Two runway beams of an overhead gantry meet, end to end, on each inner column. Please design the foot under one beam end; we need 96 a year.

Take the column's axis as datum, x along the runway. The beam is 200 mm wide, starts at x = 1 and is welded to the foot. The other beam's foot takes the other half of the column head. The head carries two bars, 70 mm wide, centred at y = ±190, and reaches to x = 450 and y = ±225. M20 bolts come up through the bars at x = 200 and 400.

A beam end brings down up to 50 kN, of which 40 kN may fall on one side, as the wheels run near the beam's edge. All beams must meet level, though welding distorts them.

The foot has to carry the load from the beam's side wall, at y = 100, out to the bar at y = 190, and bring every beam to one height.

It is plasma-cut from 25 mm S235 plate, 449 x 450 mm, which leaves 2 mm between neighbouring feet. After welding its underside is ground to 24.5 mm, and that takes out the distortion.

At the beam's wall the bending moment is 40,000 x 90 = 3.6 kN m. The full length of plate resists it: 3,600,000 / (449 x 24.5² / 6) = 80 MPa.

The four M20 holes are tapped in the foot, also after welding. The bolts then go in from below, and nobody has to hold nuts beside the beam.

The part in build123d (millimetres):

```python
"""Mid foot. It carries one beam end and covers half of a column head. Here x = 0 is the foot's inner end, 1 mm from the column's axis."""

from build123d import *

def grid(xs, ys):
    return [(x, y) for x in xs for y in ys]


FLANGES = {"Mid": (900, 450, (-400, -200, 200, 400), 190), "End": (500, 600, (-205, -70, 70, 205), 255)}  # length, width, bolts along, across
FOOT_T = 24.5
ON, UNDER = (Align.CENTER, Align.CENTER, Align.MIN), (Align.CENTER, Align.CENTER, Align.MAX)
FROM_X = (Align.MIN, Align.CENTER, Align.MIN)


def top(z):
    return Plane.XY.offset(z)


def holes(d, points, plane, depth):
    """Holes from a plane into the piece that is being built."""
    with Locations(plane), Locations(*points):
        Cylinder(d / 2, depth, align=UNDER, mode=Mode.SUBTRACT)


def plate(size, *drillings, align=ON):
    """A rectangular plate on z = 0 with through holes: (diameter, places), ..."""
    with BuildPart() as piece:
        Box(*size, align=align)
        for d, points in drillings:
            holes(d, points, top(size[2]), size[2])
    return piece.part


def flange_bolts(kind):
    return grid(FLANGES[kind][2], (-FLANGES[kind][3], FLANGES[kind][3]))


length, width = FLANGES["Mid"][:2]

result = plate((length / 2 - 1, width, FOOT_T), (20, [(x - 1, y) for x, y in flange_bolts("Mid") if x > 0]), align=FROM_X)
```
